Two of these stub shafts, one from each side, hang a robot's wrist on its forearm; 3,000 are needed a year. From the joint's middle outward, each meets a taper roller bearing of 55 mm bore whose inner ring lies from 63 to 84 mm and is backed through a 1 mm shim, then a seal for an 80 mm shaft from 85 to 95, then the wrist's ear with an 80 mm bore from 101 to 184. At 184 mm the ear has a seat 118 mm across with eight M8 threads on a 98 mm circle, in a recess 24 mm deep that a cap may close. A cable bundle 22 mm thick, with a protective bush round it, has to pass along the axis. The bearing's load reaches 22 kN, and the wrist swings slowly in both directions.

With a stub from each side, the middle of the joint stays free for the cables, which a through shaft would fill. The shape follows the stack: a 55 mm journal 22 mm long for ring and shim, an 80 mm body to the ear's seat, and a flange 116 mm across and 12 thick. The flange and its M8 heads use 20 of the recess's 24 mm.

A 34 mm bore lets the 22 mm bundle through and leaves room for a bush at the mouth. It costs little strength. At the journal's shoulder 22 kN acts on about 11.5 mm, 253 N m, and the hollow section, 54.4 mm across in that corner's undercut, sees 19 MPa.

I turn it from 42CrMo4 in two chuckings and drill the flange in a jig. Journal, seal track and fit are ground. Where the journal meets its shoulder the wheel leaves a radius, which would hold the square-edged shim off its face, so that corner has an undercut DIN 509 F 0.8 x 0.3, 2.5 mm wide and 0.3 mm deep. It also dips 0.2 mm into the shoulder, where the shim bears from 59 mm across outward. The body is 0.1 mm under the bore, so it can be pushed in by hand during assembly; the flange screws then hold it.

The model, in OpenSCAD:

```openscad
// Wrist trunnion. z = 0 is the journal's inner end, 63 mm from the joint's middle; z points outward.

$fn = 180;

eps = 0.1;

LEAD = 0.8;  // lead-in chamfer of bores and shaft ends
SLIDE = 0.1;  // taken off a trunnion or reducer, whose seat is circled with an end mill
SHIM = 1;  // chosen at assembly, to set the preload of each pair of taper roller bearings
M8_CLEAR = 9;

// Taper roller bearing 30211 and its seal
BEARING_BORE = 55;
BEARING_CONE = 21;
SEAL_BORE = 80;
SEAL_WIDTH = 10;

WRIST_HUB = 95;
WRIST_FLANGE = 184;
SCREW_CIRCLE = 98;
SCREW_COUNT = 8;
SCREW_START = 22.5;
JOURNAL = 0.02;  // taken off a journal whose cone slides up to its shim
WRIST_END = WRIST_HUB - SEAL_WIDTH - 1 - BEARING_CONE;
WRIST_WAY = 34;
FLANGE_D = 116;
FLANGE_THICK = 12;

journal_r = (BEARING_BORE - JOURNAL) / 2;
shoulder = BEARING_CONE + SHIM;
seat_r = (SEAL_BORE - SLIDE) / 2;
reach = WRIST_FLANGE - WRIST_END;
flange_r = FLANGE_D / 2;
length = reach + FLANGE_THICK;
way_r = WRIST_WAY / 2;

// Half section (r, z), with the edges chamfered
module section() {
    polygon([
        // outside
        [journal_r - LEAD, 0], [journal_r, LEAD], [journal_r, shoulder],
        [seat_r - LEAD, shoulder], [seat_r, shoulder + LEAD], [seat_r, reach],
        [flange_r - LEAD, reach], [flange_r, reach + LEAD],
        [flange_r, length - LEAD], [flange_r - LEAD, length],
        // bore
        [way_r + LEAD, length], [way_r, length - LEAD],
        [way_r, LEAD], [way_r + LEAD, 0]
    ]);
}

// DIN 509 F 0.8 x 0.3, where a ground journal of radius r meets its shoulder at z = face:
// 2.5 wide, 0.3 deep, and 0.2 into the shoulder.
module undercut(r, face) {
    round_r = 0.8;
    slope = atan(0.64 / 4.6);
    translate([r, face])
        hull() {
            polygon([[0.3, -3.62], [-0.3, -1.38], [4.3, -0.32]]);
            translate([round_r - 0.3, 0.32 - round_r * tan(slope) - round_r / cos(slope)])
                circle(round_r);
        }
}

module flange_screws() {
    for (k = [0 : SCREW_COUNT - 1])
        rotate([0, 0, SCREW_START + 360 * k / SCREW_COUNT])
            translate([SCREW_CIRCLE / 2, 0, reach - eps])
                cylinder(d = M8_CLEAR, h = FLANGE_THICK + 2 * eps);
}

difference() {
    rotate_extrude()
        difference() {
            section();
            undercut(journal_r, shoulder);  // lets the shim lie flat on the shoulder
        }
    flange_screws();
}
```
